The removable jaw of a bar clamp. It must fit either end of the bar, which then enters from opposite sides. Origin at its screw, in mm: x toward the pad, y across the bar (tip negative), z along the screw.
- Bar 7×3 on y=z=0, ending 4.5 past its screw hole. A nib, Ø2.4 and 1 high, stands on its −z face, 6.5 from the hole.
- Screw M2.5×10, head Ø5; nut 5 across flats, 2 thick.
- Pad: face at x=21, toed in 1.5°; its slot is 12.6 wide, 1.5 deep, 2.3 behind the face, y=−16 to −32.8.
- Load: 155 N along −x at y=−24.
- Covers lie on z=±5.1, each with Ø2×2.2 pegs at (−11.5,5.5) and (9.7,5.5). A Ø4.6 post at (5,−16) passes through to a Ø6.8 boss ending at z=−1.1.
- Needed: 200,000 a year.

Since the bar may come from either side, the socket runs right through the jaw. Two mould slides meet at the screw to form it, each half with 0.5° of draft and 0.1 mm of play at the narrow middle. Depending on the side, 16 to 19 mm of bar sits in the socket and takes the tilting load. The screw takes the pull; where the load pushes the jaw further onto the bar instead, the nib also bears on the end of its groove.

A groove on each side lets the nib in and ends 5.2 mm from the screw. Pushed home, the jaw has its hole over the bar's.

The material is PA6-GF30. The arm has a 2.2 mm web inside a 1.8 mm rim, which is stiff without thick sections. Round the bar the section fills out to a sleeve. Its top, at z = 4, seats the screw's head, and at the back it holds the nut in a hexagonal pocket 5.2 mm across flats. The flange for the pad is moulded on at the 1.5° angle.

The part in FreeCAD (millimetres):

```python
"""End jaw."""

import math

import FreeCAD as App
import Part
from FreeCAD import Vector

bar_width = 7
bar_thick = 3
bar_edge = 0.4
hole_d, hole_x = 2.7, 85.5  # clearance for M2.5
stop_x = 79
stop_d = 2.4
stop_height = 1
slope, wall, web_half, frame_half, frame_edge, root_radius = 1, 1.8, 1.1, 5.1, 0.5, 0.5
play = 0.2
post_d = 4.6
peg_d, peg_length, peg_grip = 2, 2.2, 0.07  # pressed into the frame, at the covers' far ends
pad_heel = -13.5
pad_tip = -34.5
flange_front, flange_back, flange_half, flange_heel, flange_tip, flange_corner = 2.3, 3.8, 6.3, -16, -32.8, 3.8
toe_in = 1.5  # each pad's tip leads, so that the faces come parallel under load
arm_tip, neck = -31.2, flange_back - 0.5
jaw_reach = 21
jaw_outline = [(5.5, arm_tip, 5), (jaw_reach - neck, arm_tip, 0), (jaw_reach - neck, -19, 0), (9.6, -14.5, 6.5),
               (13.2, 8.3, 0), (-14.5, 8.3, 3), (-14.4, 0, 20), (-12, -8.6, 5), (-5.2, -10.6, 6)]
jaw_screws, jaw_pegs, boss_d = [(5, -16)], [(-11.5, 5.5), (9.7, 5.5)], 4
sleeve_half = 5.3
sleeve_top = 4
nut_af = 5
nut_seat = -2.9
socket_play, socket_draft = 0.1, 0.5
hex_corners = 1 / math.cos(math.radians(30))  # a hexagon's width over corners, for a width of 1 over flats

origin = Vector(0, 0, 0)
x_axis, y_axis, z_axis = Vector(1, 0, 0), Vector(0, 1, 0), Vector(0, 0, 1)


def outline(corners, inset=0, z=0):
    """The closed outline through the corners (x, y, radius), counterclockwise, each rounded by its radius."""
    points = [Vector(x, y, z) for x, y, _ in corners]
    bends = []
    for i, corner in enumerate(points):
        radius = corners[i][2]
        back = (points[i - 1] - corner).normalize()
        ahead = (points[(i + 1) % len(points)] - corner).normalize()
        half_angle = back.getAngle(ahead) / 2
        bisector = (back + ahead).normalize()
        # the bisector of a hollow corner points out of the outline
        shift = inset if ahead.cross(back).z > 0 else -inset
        corner = corner + bisector * (shift / math.sin(half_angle))
        if radius:
            radius -= shift
            trim = radius / math.tan(half_angle)
            middle = corner + bisector * (radius / math.sin(half_angle) - radius)
            bends.append((corner + back * trim, middle, corner + ahead * trim))
        else:
            bends.append((corner, None, corner))
    edges = []
    for i, (start, middle, end) in enumerate(bends):
        edges.append(Part.LineSegment(bends[i - 1][2], start).toShape())
        if middle is not None:
            edges.append(Part.Arc(start, middle, end).toShape())
    return Part.Wire(edges)


def rectangle(width, height, radius=0):
    """The corners of a centred rectangle."""
    x, y = width / 2, height / 2
    return [(-x, -y, radius), (x, -y, radius), (x, y, radius), (-x, y, radius)]


def drafted(corners, height, angle=slope, inset=0, edge=0):
    """The outline raised from z = 0, its sides leaning in by the draft angle and its top edge rounded."""
    lean = height * math.tan(math.radians(angle))
    prism = Part.makeLoft([outline(corners, inset), outline(corners, inset + lean, height)], True, True)
    if edge:
        prism = prism.makeFillet(edge, edges_at(prism, height))
    return prism


def edges_at(shape, z):
    """The shape's edges that are centred at the height z."""
    return [e for e in shape.Edges if abs(e.CenterOfMass.z - z) < 1e-3]


def hexagon(flats, x, y, z, height, turn=0):
    """A hexagonal prism that stands on z, with a corner towards +x before its turn."""
    radius = flats * hex_corners / 2
    angles = [math.radians(60 * i + turn) for i in range(6)]
    points = [Vector(x + radius * math.cos(a), y + radius * math.sin(a), z) for a in angles]
    return Part.Face(Part.makePolygon(points + points[:1])).extrude(Vector(0, 0, height))


def flange():
    """The plate that a pad slides onto."""
    corners = [(flange_front, flange_tip, 0), (flange_back, flange_tip, 0),
               (flange_back, flange_heel, 0), (flange_front, flange_heel, 0)]
    plate = drafted(corners, flange_half, slope / 2)
    tip_edge = min(edges_at(plate, flange_half), key=lambda e: e.CenterOfMass.y)
    plate = plate.makeFillet(flange_corner, [tip_edge])
    plate = plate.fuse(plate.mirror(origin, z_axis))
    middle = (pad_heel + pad_tip) / 2
    return plate.rotated(Vector(0, middle, 0), z_axis, -toe_in)


def peg_holes(places):
    """Blind hexagonal holes in the frame's front face; a cover's round pegs crush on their flats."""
    depth = peg_length + play
    return Part.makeCompound([hexagon(peg_d - peg_grip, x, y, frame_half - depth, depth) for x, y in places])


def sleeve(height):
    """Half of the sleeve round the bar."""
    band = rectangle(2 * jaw_reach, 2 * sleeve_half)
    return drafted(jaw_outline, height, inset=wall / 2).common(drafted(band, height))


def socket():
    """Half of the end jaw's socket, with the groove that lets the bar's stop in from that side."""
    along_bar = App.Rotation(Vector(1, 1, 1), 120)  # x to y, y to z, z to x
    flare = jaw_reach * math.tan(math.radians(socket_draft))
    half = drafted(
        rectangle(
            bar_width + 2 * (socket_play + flare),
            bar_thick + 2 * (socket_play + flare),
            bar_edge + flare,
        ),
        jaw_reach,
        socket_draft,
    )
    half.Placement = App.Placement(Vector(-jaw_reach, 0, 0), along_bar)
    start = hole_x - stop_x - stop_d / 2 - socket_play  # pushed home, the jaw has its screw hole over the bar's
    length = jaw_reach - start
    flare = length * math.tan(math.radians(socket_draft))
    groove = drafted(
        rectangle(stop_d + 2 * (play + flare), 2 * (stop_height + play + flare)),
        length,
        socket_draft,
    )
    groove.Placement = App.Placement(Vector(-jaw_reach, 0, -bar_thick / 2), along_bar)
    return half.fuse(groove)


# the pocket widens from the web to its mouth
pocket = drafted(jaw_outline, frame_half, -slope, inset=wall).translated(Vector(0, 0, web_half))
boss_top = boss_d / 2 - frame_half * math.tan(math.radians(slope))
bosses = [Part.makeCone(boss_d / 2, boss_top, frame_half, Vector(x, y, 0)) for x, y in jaw_pegs]

jaw = drafted(jaw_outline, frame_half, edge=frame_edge).cut(pocket)
jaw = jaw.makeFillet(root_radius, edges_at(jaw, web_half))
jaw = jaw.multiFuse(bosses)
jaw = jaw.fuse(jaw.mirror(origin, z_axis))

# round the bar; at the back it also holds the nut
jaw = jaw.fuse(sleeve(sleeve_top)).fuse(sleeve(frame_half).mirror(origin, z_axis))
jaw = jaw.fuse(flange().rotated(origin, y_axis, 180).translated(Vector(jaw_reach, 0, 0)))

nut = hexagon(nut_af + play, 0, 0, nut_seat - frame_half, frame_half, 30)
bar_screw = Part.makeCylinder(hole_d / 2, 2 * flange_half, Vector(0, 0, -flange_half))
jaw = jaw.cut(nut).cut(bar_screw)
jaw = jaw.cut(peg_holes(jaw_pegs)).cut(peg_holes(jaw_pegs).mirror(origin, z_axis))
for x, y in jaw_screws:
    jaw = jaw.cut(Part.makeCylinder((post_d + play) / 2, 2 * flange_half, Vector(x, y, -flange_half)))
jaw = jaw.cut(socket()).cut(socket().mirror(origin, x_axis))

result = jaw.removeSplitter()
Part.show(result)
```
